Each arm of a folding quadcopter turns on one vertical pin between two plastic ears. Heights are from the lower ear's underside.

- Lower ear: 2.5 mm thick, bore 4.51 mm. The pin must stand in it unaided while the fold is assembled by hand.
- Arm hub: 15.2 mm high, bore 4.1 mm, between the ears. It turns on a thrust washer 0.5 mm thick with a 4.2 mm bore, and the spring of the fold's detent presses it down; 0.3 mm of end float is left above it.
- Upper ear: bore 4.1 mm, top face at 21.5 mm.
- Above it lie a washer, 0.8 mm thick with a 3.2 mm bore, and an M3 lock nut 4 mm high, tightened to 0.6 N m. However tight the nut, the ears must not be squeezed and the arm must still turn.
- The pin must be held from below against the nut's torque, with a 2.5 mm hexagon key.
- Load: 83 N sideways at each ear.
- Salt spray.
- Quantity: 20,000 a year.

The nut must clamp something other than plastic, which calls for a shoulder. The 4 mm shank ends at 21.5 mm, level with the upper ear's top, and the washer lands on that step. Tightening then loads only steel, and the hub keeps its end float.

Below, a knurled neck 4.6 mm across its crests and 2.4 mm long bites by 0.09 mm into the lower ear, enough to keep the pin standing. An 8 mm head, 2 mm thick, stops it from pulling through, and its socket takes the 2.5 mm key.

The M3 end runs to 28.5 mm. Washer and nut finish at 26.3 mm, so the nut's locking ring is fully engaged. In shear, 83 N on 12.6 mm² is 6.6 MPa. Bending counts for more: even if the hub bore on the pin only at mid-height, 9.4 mm from the middle of each ear, 83 N would give 780 N mm, or 124 MPa in the 4 mm shank. Annealed 304 yields at about 205 MPa.

Stainless steel 304 may stain in salt spray but keeps its strength. At 20,000 a year, heading from wire wastes far less metal than turning the shank down from 8 mm bar.

The part in CadQuery (millimetres):

```python
"""Pivot pin. A shoulder screw with a hexagon socket. Its knurled neck only keeps it standing in the lower ear while the fold is built on it.

The knurl is not modelled: the neck is drawn plain, at the diameter of the knurl's crests.
"""

import math

import cadquery as cq

LEAD_IN = 0.3
HUB_H = 15.2
PIN_D = 4
PIN_HEAD_D = 8
PIN_HEAD_H = 2
PIN_NECK_D = 4.6
PIN_NECK_L = 2.4
PIN_KEY = 2.5
PIN_SOCKET = 2
PIN_THREAD_D = 3
PIN_END = 7
WASHER_T = 0.5
END_FLOAT, LOWER_EAR, UPPER_EAR = 0.3, 2.5, 3  # the detent's spring takes up the float, and keeps the hub down on its thrust washer
EAR_GAP = WASHER_T + HUB_H + END_FLOAT
PIN_GRIP = LOWER_EAR + EAR_GAP + UPPER_EAR  # to the pin's shoulder: the nut clamps its washer onto that, and no plastic
PIN_L = PIN_GRIP + PIN_END


def turned(points):
    """The half section (radius, z) of a round piece, revolved about Z."""
    return cq.Workplane("XZ").polyline(points).close().revolve(360, (0, 0, 0), (0, 1, 0))


head, neck, r, end = PIN_HEAD_D / 2, PIN_NECK_D / 2, PIN_D / 2, PIN_THREAD_D / 2
pin = turned([(0, -PIN_HEAD_H), (head - 0.4, -PIN_HEAD_H), (head, 0.4 - PIN_HEAD_H), (head, 0), (neck, 0), (neck, PIN_NECK_L - LEAD_IN), (r, PIN_NECK_L),
              (r, PIN_GRIP), (end, PIN_GRIP), (end, PIN_L - 0.4), (end - 0.4, PIN_L), (0, PIN_L)])
socket = cq.Workplane("XY", origin=(0, 0, -PIN_HEAD_H)).polygon(6, PIN_KEY / math.cos(math.pi / 6)).extrude(PIN_SOCKET)

result = pin.cut(socket)
```
